- Job: steadies the centre beam of a machine base by tying it to the side beam. There is one on each side of the centre beam.
- Datum: base middle, x along the base, heights from the floor.
- Centre beam: upright face at x = 37.5 mm. Side beam: upright face at x = 1,210 mm. Both faces run from 330 to 480 mm high.
- A laser distance sensor hangs above one of the ties at x = 660, y = -85 mm and looks straight down. It needs a flat, fixed target at a height of 480 mm.
- Load: carries none of the table's weight. The centre beam holds an 8.5 kg gearmotor that gives up to 26 N m.
- Indoors, wood dust.
- 120 a year.

The tie fills a fixed gap, 1,210 - 37.5 = 1,172.5 mm, and sees only small forces, so a light S235 tube sawn square at both ends is enough. I take 50 x 100 x 2.5 mm and stand it on edge, which puts the depth where the gearmotor's weight and torque would bend it. At 100 mm high it stays within the beams' 150 mm and leaves room for a weld below.

Its top is set flush with the beams at 480 mm and serves as the sensor's target. Between the rounded corners it is flat for 40 mm, ample for a laser spot in the middle.

Both ends are closed by welding, so a 5 mm hole lets the hot air out. It sits in the underside, 60 mm from one end, where dust doesn't settle into it and the sensor can't see it.

The model, in build123d:

```python
"""Base tie.

Z runs along the tie and Y points up; the origin is the middle of its end on the centre beam, at x = 37.5, y = -85 and 430 above the floor in the base.
"""

from build123d import *

JACK_X = 1210
LEG = 150
BASE_TUBE = (75, 150, 2.5)
BASE_TIE = (50, 100, 2.5)
VENT, VENT_AT = 5, 60  # air hole in a tube that is welded shut
SIDE_BEAM_X = JACK_X + (LEG - BASE_TUBE[0]) / 2
BASE_TIE_L = SIDE_BEAM_X - BASE_TUBE[0]
PX = (1, 0, 0)
NX = (-1, 0, 0)
PY = (0, 1, 0)
NY = (0, -1, 0)
PZ = (0, 0, 1)
CUT = Mode.SUBTRACT


def at(x=0, y=0, z=0, up=PZ, along=None):
    """A place whose z points along up; if up is square to Z, its y points along Z unless along says otherwise."""
    along = along or {PX: PY, NX: NY, PY: NX}.get(up, PX)
    return Location(Plane(origin=(x, y, z), x_dir=along, z_dir=up))


def holes(points, d, z0=-1, z1=30, place=Location()):
    with Locations(*[place * Pos(x, y, (z0 + z1) / 2) for x, y in points]):
        Cylinder(d / 2, abs(z1 - z0), mode=CUT)


def tube_section(w, h, wall):
    """Cold-formed hollow section to EN 10219."""
    with BuildSketch() as sketch:
        RectangleRounded(w, h, 2 * wall)
        RectangleRounded(w - 2 * wall, h - 2 * wall, wall, mode=CUT)
    return sketch.sketch


def wall_holes(tube, points, d, side=-1):
    """Holes at (x, z) through the wall of a tube that faces side along y."""
    holes(points, d, -side * (tube[1] / 2 + 1), -side * (tube[1] / 2 - tube[2] - 1), at(up=NY))


section = BASE_TIE
length = BASE_TIE_L

with BuildPart() as tube:
    extrude(tube_section(*section), length)
    wall_holes(section, [(0, VENT_AT)], VENT)

result = tube.part
```
